Please design the foot of a free-standing school blackboard. One lies front to back under each of two posts; we need 400 a year, for heated rooms. Heights are from the floor, distances from the post's centre.

- Post: 50 across the foot, 76 along it, shoulder at height 80. Its tenon is 19.8 across, 50 along, 50 long. A 7.9 mm peg, 55 long, crosses it from the outer side at height 55.
- Struts, front and back: stub tenons 9.8 thick, 37.2 along the foot, 20 long, centred at 198.5. Their shoulders end at 226.
- Pads under both ends: 65 wide, 15 thick, from 240 to 340. Two 4 x 35 screws come up through each at 268 and 312, heads sunk 1 mm.

The load is 440 N, at worst all on the outer end of one pad. Stay within the pads' ends; shoes and brooms will hit there.

The post's shoulder and the pads leave 65 mm of height, and I match the pads' 65 mm width. Pine is enough. With 440 N at 340 mm, the middle sees 150 N m. Beside the 20 mm post mortise stand two cheeks of 22.5 x 65 mm, which gives 4.7 MPa; ordinary graded pine is good for 16.

The mortises are 2 mm deeper than their tenons, which leaves a 13 mm floor under the post. They are routed, then chiselled square to bear on the tenons' narrow edges. The peg hole stops 57 mm in, so the inner face stays whole.

The top runs level to 255 mm, past the struts, then steps down 5 mm and ends in a quarter round of 60 mm radius, which leaves no upright end to kick. The foot is 656 mm long, so the pads stand out 12 mm at each end. The noses are routed with the foot on its side. The cutter leaves its own radius in the inner corner of each step, which is drawn sharp; nothing sits there, so it can stay.

CAD program (CadQuery, mm):

```python
"""Foot. Lies along y over its origin on the floor; +x is the outer side."""

from math import radians, sin, sqrt, tan
import cadquery as cq

GLUE = 0.2  # a tenon is so much thinner and narrower than its mortise
SINK = 2  # a mortise is so much deeper than its tenon
EASE = 1.5  # radius on the foot's long edges
PEG = 8
DEPTH = 680
PAD_L, PAD_T = 100, 15
PAD_SCREWS = (-22, 22)
FOOT_L, FOOT_W, FOOT_H = 656, 65, 65
FOOT_FLAT, NOSE_R = 510, 60  # the top face ends in a step down to each nose
FOOT_TOP = PAD_T + FOOT_H
PAD_Y = (DEPTH - PAD_L) / 2
POST_D = 76
POST_MORTISE, POST_TENON_W, POST_TENON_L = 20, 50, 50
FOOT_PEG_Z, FOOT_PEG_L = FOOT_TOP - 25, 55  # driven from the outer side
BRACE_W = 50
STUB_MORTISE = 10
STUB_L = 20
STUB_MARGIN = 8
STRUT_RISE, STRUT_ANGLE = 422, 24
STRUT_Y = POST_D / 2 + STRUT_RISE * tan(radians(STRUT_ANGLE))
PAD_SCREW = (4, 35)
PILOT = {3: 2, 4: 2.8}
PAD_SINK = 1  # the heads stay off the floor


def footprint(angle):
    """Length of the shoulder of a brace that meets a face at this angle."""
    return BRACE_W / sin(radians(angle))


def stub_width(angle):
    return (BRACE_W - 2 * STUB_MARGIN) / sin(radians(angle))


def stub(at, angle):
    return at, stub_width(angle), STUB_MORTISE, STUB_L


FOOT_MORTISES = [(0, POST_TENON_W, POST_MORTISE, POST_TENON_L)] + [
    stub(s * (STRUT_Y - footprint(90 - STRUT_ANGLE) / 2), 90 - STRUT_ANGLE) for s in (-1, 1)]


def cut_mortises(body, face, rows):
    """Square-ended mortises along the x of a face: a tenon bears on all four walls."""
    for at, width, thickness, length in rows:
        body = body.cut(
            cq.Workplane(face).center(at, 0).rect(width + GLUE, thickness).extrude(-length - SINK)
        )
    return body


nose = FOOT_L / 2 - NOSE_R
nose_mid = NOSE_R / sqrt(2)
profile = (
    cq.Workplane("YZ")
    .moveTo(-FOOT_L / 2, PAD_T)
    .lineTo(FOOT_L / 2, PAD_T)
    .threePointArc((nose + nose_mid, PAD_T + nose_mid), (nose, PAD_T + NOSE_R))
    .lineTo(FOOT_FLAT / 2, PAD_T + NOSE_R)
    .lineTo(FOOT_FLAT / 2, FOOT_TOP)
    .lineTo(-FOOT_FLAT / 2, FOOT_TOP)
    .lineTo(-FOOT_FLAT / 2, PAD_T + NOSE_R)
    .lineTo(-nose, PAD_T + NOSE_R)
    .threePointArc((-nose - nose_mid, PAD_T + nose_mid), (-FOOT_L / 2, PAD_T))
    .close()
    .extrude(FOOT_W, both=True)
)
foot = (
    cq.Workplane("XY", origin=(0, 0, PAD_T + FOOT_H / 2))
    .box(FOOT_W, FOOT_L, FOOT_H)
    .edges("|Y")
    .fillet(EASE)
    .intersect(profile)
)
foot = cut_mortises(foot, cq.Plane((0, 0, FOOT_TOP), (0, 1, 0), (0, 0, 1)), FOOT_MORTISES)

peg_hole = (
    cq.Workplane("YZ", origin=(FOOT_W / 2, 0, FOOT_PEG_Z))
    .circle(PEG / 2)
    .extrude(-FOOT_PEG_L - SINK)
)
pilots = (
    cq.Workplane("XY", origin=(0, 0, PAD_T))
    .pushPoints([(0, s * PAD_Y + y) for s in (-1, 1) for y in PAD_SCREWS])
    .circle(PILOT[PAD_SCREW[0]] / 2)
    .extrude(PAD_SCREW[1] + PAD_SINK - PAD_T)
)

result = foot.cut(peg_hole).cut(pilots)
```
